- Holds the bearing of a driven ball screw nut at the tip of a robot's forearm, in line with a spline nut below it on the same shaft.
- Datum: shaft axis, x towards the elbow, z = 0 on the arm's bosses.
- Arm: M4 threads at (−23, ±37) and (24, ±45). Two 4 mm dowels stand up 5 mm at (0, ±43).
- Bearing: body Ø55.96, reaching 7.5 below its flange. The flange is Ø72 and 6 thick, with six M4 clearance holes on a Ø64 circle from 0°.
- Loads: 450 N along the shaft, 120 N from a belt; a falling load of 17 J lands on the nut through a buffer.
- Hood: inner radius 51.5 round the front, with a rib in to x = −45.
- The part swings 550 mm from the shoulder, so weight counts.
- 1,500 a year.

The two nuts share one shaft, so position matters most. The seat for the bearing, 56 mm, and the dowel holes, 4.02 mm, are bored and reamed in one set-up, after the outline has been laser-cut. The dowels place the plate and four screws in 4.5 mm holes hold it.

It is 8 mm thick, so that the bearing's 7.5 mm body lies wholly in its seat. M4 × 12 screws through the flange get 6 mm of thread, one and a half diameters, which is enough in 6061-T6. A lead-in at the top helps the bearing enter.

In aluminium the plate weighs about 0.11 kg; in steel it would be 0.32, at the far end of the arm. The impact of a falling load presses it down on the bosses, not on the screws. The outline follows the hood: it ends at x = −43.5, 1.5 mm short of the rib, and widens towards the rear bosses.

CAD program (CadQuery, mm):

```python
"""Nut plate."""

import math
import cadquery as cq

ARM2_L = 250
CLEAR = {3: 3.4, 4: 4.5, 5: 5.5, 6: 6.6, 8: 9.0}  # ISO 273 medium
LEAD_IN = 0.5
PIN_SLIP = 4.02


def ring(diameter, count, start=0):
    """Points evenly spaced on a circle."""
    return [polar(diameter / 2, start + 360 * k / count) for k in range(count)]


def polar(radius, angle):
    return radius * math.cos(math.radians(angle)), radius * math.sin(math.radians(angle))


def pairs(*points):
    """Each point and its twin across the centre line."""
    return [(x, side * y) for x, y in points for side in (1, -1)]


def about(centre, points):
    return [(centre[0] + x, centre[1] + y) for x, y in points]


NUT_BOSSES = pairs((-273, 37), (-226, 45))
NUT_PINS = pairs((-ARM2_L, 43))
RING_D = 56
RING_SCREWS = ring(64, 6)
NUT_PLATE_T = 8
NUT_PLATE_R = 48.5


def mirrored(points):
    """Half an outline, closed by its twin across the centre line."""
    return [(x, -y) for x, y in points] + points[::-1]


NUT_PLATE_SCREWS, NUT_PLATE_PINS = about((ARM2_L, 0), NUT_BOSSES), about((ARM2_L, 0), NUT_PINS)

plate = (
    cq.Workplane("XY")
    .polyline(mirrored([(-NUT_PLATE_R + 5, 17), (-26, 42.5), (-2, 49), (35, 54), (NUT_PLATE_R - 5, 22)]))
    .close()
    .extrude(NUT_PLATE_T)
    .edges("|Z")
    .fillet(6)
)
plate = (
    plate.faces(">Z")
    .workplane(origin=(0, 0, 0))
    .hole(RING_D)
    .faces(">Z")
    .edges(cq.selectors.RadiusNthSelector(-1))
    .chamfer(LEAD_IN)
)
plate = (
    plate.faces(">Z")
    .workplane(origin=(0, 0, 0), tag="top")
    .pushPoints(RING_SCREWS)
    .hole(4)
    .workplaneFromTagged("top")
    .pushPoints(NUT_PLATE_SCREWS)
    .hole(CLEAR[4])
    .workplaneFromTagged("top")
    .pushPoints(NUT_PLATE_PINS)
    .hole(PIN_SLIP)
) if False else (
    plate.faces(">Z").workplane(origin=(0, 0, 0)).pushPoints(RING_SCREWS).hole(4)
    .faces(">Z").workplane(origin=(0, 0, 0)).pushPoints(NUT_PLATE_SCREWS).hole(CLEAR[4])
    .faces(">Z").workplane(origin=(0, 0, 0)).pushPoints(NUT_PLATE_PINS).hole(PIN_SLIP)
)

result = plate
```
